In a knife switch, each blade, 25.4 mm wide, turns 45° between two copper cheeks on an M6 bolt, and the cheeks must stay pressed on it to carry current and hold it where it is left. Design the part that presses on the outside of each cheek with 350 N; it takes its load from a washer about 12 mm across on the bolt, whose head sits on a split spring washer squeezed by 1.2 mm, and bears on a cheek that is 2.28 mm thick and extends 14 mm from the bolt's axis to either side and 15 mm to its tip. The copper gets warm and relaxes, the air is that of an indoor cabinet, and three hinges with two cheeks each make 18,000 pieces a year.

A plain 12 mm washer would press the thin cheek only close around the bolt. This one is a shallow dome, 25 mm across, that touches with its rim. The force thus lands 12.5 mm from the axis, near the edges of the blade, and still falls inside the cheek's 14 mm. At a dry friction of 0.3, each face then resists turning with 350 x 0.3 x 0.0125 = 1.3 N m.

Spring steel holds its force in the warmth, where copper relaxes. The sheet is 0.76 mm thick, dished to an inside radius of 50 mm, which lifts the hole's edge about 1.5 mm off the cheek. A squeeze of 0.1 mm is estimated to give the 350 N, which a test must confirm. Alone, the dome would thus go slack once the copper gave way by 0.1 mm at each cheek. The split washer under the bolt's head follows the copper instead: with its 1.2 mm and the two domes' 0.2 mm in one stack, the same loss costs about 0.2 / 1.4 = 14% of the force.

The washer is blanked, dished in a press and then hardened; a crown this shallow forms easily. Its 6.6 mm hole clears the M6 bolt.

CAD program (build123d, mm):

```python
"""Domed washer."""

from math import sqrt
from build123d import *

M6_HOLE = 6.6
DOME_D, DOME_T, DOME_R = 25, 0.76, 50
DOME_DROP = sqrt(DOME_R**2 - (DOME_D / 2) ** 2)

with BuildPart() as p:
    with BuildSketch(Plane.XZ):
        with Locations((0, -DOME_DROP)):
            Circle(DOME_R + DOME_T)
            Circle(DOME_R, mode=Mode.SUBTRACT)
        with Locations((M6_HOLE / 2, 0)):
            Rectangle((DOME_D - M6_HOLE) / 2, DOME_D, align=(Align.MIN, Align.CENTER), mode=Mode.INTERSECT)
    revolve(axis=Axis.Z)

result = p.part
```
